The part between a robot joint's gear output and the next link must pass the torque on and bend measurably, so that strain gauges on its front can read it.

In mm from the link's seat, positive towards the gear:
- link: 90 bore; twelve M4 x 12 screws on an 81 circle from 15°, through 6 of metal; hole for a 3 mm dowel at 0° on the same circle
- shaft seal for a 65 journal: 8 to 13
- bearing inner ring, bore 60: front face at 13.5; this part must clamp it
- gear hub: face at 15.5, twelve M4 threads on a 44 circle from 15°, two 4 mm dowels on a 47.5 circle at 30° and 210°
- cable sleeve: 14 across, 5 long, in the middle

Torque peaks at 157 N·m, and so does the tilting moment, both reversing for years. 1,200 are needed a year.

Tilt loads this part as hard as torque does, so the flexible zone must stand both. I cut twelve slots, 3 mm wide, into the flange and leave twelve spokes at 34.5 mm radius, 3 mm wide and 5.5 mm thick. They stand between the link screws.

At 157 N·m each spoke takes 379 N sideways: 379 × 1.5 / (5.5 × 3² / 6) = 69 MPa. The same tilt puts 758 N on the worst spoke: 758 × 1.5 / (3 × 5.5² / 6) = 75 MPa. Together that is about 145 MPa, reversing, too near aluminium's limit. So it is 42CrMo4 at 30 HRC, turned and milled, then nickel plated.

A front recess 1 mm deep shelters the gauges. The 65 mm journal serves the seal, and its end presses on the bearing ring. The part stops 0.2 mm short of the hub, so the screws clamp the ring and not the hub. Tightened to 2.5 N·m, each screw pulls about 3.1 kN, and friction on the ring carries 12 × 3,100 × 0.12 × 0.0314 = 140 N·m. The two dowels take the rest of the peak, about 360 N each. Alone they would bear 3.3 kN each, or 263 MPa in shear, too much for soft pins, so the screws must be tightened in full.

CAD program (CadQuery, mm):

```python
"""Large torque sensor. z points towards the gear, as in the brief, but the link's seat lies at z = -32."""

import math
import cadquery as cq

CLEARANCE = {2: 2.4, 2.5: 2.9, 3: 3.4, 4: 4.5, 5: 5.5, 6: 6.6}
DRILL_POINT = 140
PILOT_PLAY = 0.04
EDGE = 0.4  # chamfer on turned corners
DOWEL_GLUED = 3.02


class Screws:
    """A circle of screws."""

    def __init__(self, count, d, length, pcd, start=0):
        self.count, self.d, self.length, self.pcd, self.start = count, d, length, pcd, start


BEARING_PROUD, CLAMP_GAP = 2, 0.2  # the crossed roller bearing pilots the retainer and the sensor, which clamp its rings before they could seat
WINDOW = 3
RIM_PROUD = 1
RUNNING = 0.5
SLEEVE_L = 5

shoulder, sensor_t = 5.5, 6.5
tube = (14, 10)
bearing, seal = (60, 90, 13), (65, 80, 5)
sensor_d, rim_d, spokes = 90, 72, (12, 3)
hub_screws, hub_dowels = Screws(12, 4, 20, 44, 15), Screws(2, 4, 10, 47.5, 30)
link_screws = Screws(12, 4, 12, 81, 15)

bearing_z = -shoulder - bearing[2]
flange_z = bearing_z + BEARING_PROUD
seal_z = bearing_z - RUNNING - seal[2]
sensor_z = seal_z - 1.5
face_z = sensor_z - sensor_t
back = flange_z - CLAMP_GAP
recess = face_z + RIM_PROUD
sleeve_z = recess + SLEEVE_L
hub_screw_z = recess + hub_screws.d + 0.2


def polar(r, angle):
    return r * math.cos(math.radians(angle)), r * math.sin(math.radians(angle))


def circle_of(body, screws, z):
    """The places of a circle of screws at one level."""
    return body.copyWorkplane(cq.Workplane("XY", origin=(0, 0, z))).polarArray(screws.pcd / 2, screws.start, 360, screws.count)


# of steel, quenched and tempered to 30 HRC in the bar, as its spokes bear the link's tilt as well as its torque
sensor_r, seal_r, pilot_r = (sensor_d - PILOT_PLAY) / 2, seal[0] / 2, (bearing[0] - 0.02) / 2
recess_r, tube_r, hub_r = (rim_d + 0.6) / 2, tube[0] / 2, (hub_screws.pcd - 2 * hub_screws.d - 2) / 2
sensor = (
    cq.Workplane("XZ")
    .polyline([
        (sensor_r, face_z), (sensor_r, sensor_z), (seal_r, sensor_z), (seal_r, bearing_z), (pilot_r, bearing_z), (pilot_r, back),
        (hub_r, back), (hub_r, sleeve_z), (tube_r, sleeve_z), (tube_r, recess), (recess_r, recess), (recess_r, face_z),
    ])
    .close()
    .revolve()
)

# corners that stand out are chamfered
inner_corners = [
    (round(r, 3), round(z, 3))
    for r, z in [(seal_r, sensor_z), (pilot_r, bearing_z), (hub_r, sleeve_z), (recess_r, recess)]
]
sensor = (
    sensor.edges("%CIRCLE")
    .filter(lambda e: (round(e.radius(), 3), round(e.Center().z, 3)) not in inner_corners)
    .chamfer(EDGE)
)

# The windows between the spokes. The spokes stand between the link screws.
count, width = spokes
r = (rim_d - WINDOW) / 2
half = math.degrees(math.asin((width + WINDOW) / 2 / r))
inner, outer = r - WINDOW / 2, r + WINDOW / 2
windows = cq.Workplane("XY", origin=(0, 0, face_z))
for k in range(count):
    start, end = 360 * k / count + half, 360 * (k + 1) / count - half
    middle = (start + end) / 2
    windows = (
        windows.moveTo(*polar(outer, start))
        .threePointArc(polar(outer, middle), polar(outer, end))
        .tangentArcPoint(polar(inner, end), relative=False)
        .threePointArc(polar(inner, middle), polar(inner, start))
        .tangentArcPoint(polar(outer, start), relative=False)
        .close()
    )
sensor = sensor.cut(windows.extrude(sensor_t))

# hub screws, with their heads to the front
sensor = circle_of(sensor, hub_screws, recess).circle(hub_screws.d).cutBlind(hub_screw_z - recess)
sensor = circle_of(sensor, hub_screws, recess).circle(CLEARANCE[hub_screws.d] / 2).cutBlind(flange_z - recess)

# link screws and their dowel
sensor = circle_of(sensor, link_screws, face_z).circle(link_screws.d / 2).cutBlind(sensor_t)
sensor = (
    sensor.copyWorkplane(cq.Workplane("XY", origin=(0, 0, face_z)))
    .moveTo(link_screws.pcd / 2, 0)
    .circle(DOWEL_GLUED / 2)
    .cutBlind(sensor_t)
)

# For the two dowels that key the torque sensor to the hub.
dowel_r, depth = (hub_dowels.d + 0.02) / 2, hub_dowels.length / 2 + 1
cone = 1 / math.tan(math.radians(DRILL_POINT / 2))
dowel_hole = (
    cq.Workplane("XZ")
    .polyline([(0, 0), (dowel_r, 0), (dowel_r, -depth), (0, -depth - dowel_r * cone)])
    .close()
    .revolve()
)
for k in range(hub_dowels.count):
    x, y = polar(hub_dowels.pcd / 2, hub_dowels.start + 360 * k / hub_dowels.count)
    sensor = sensor.cut(dowel_hole.translate((x, y, back)))

result = sensor
```
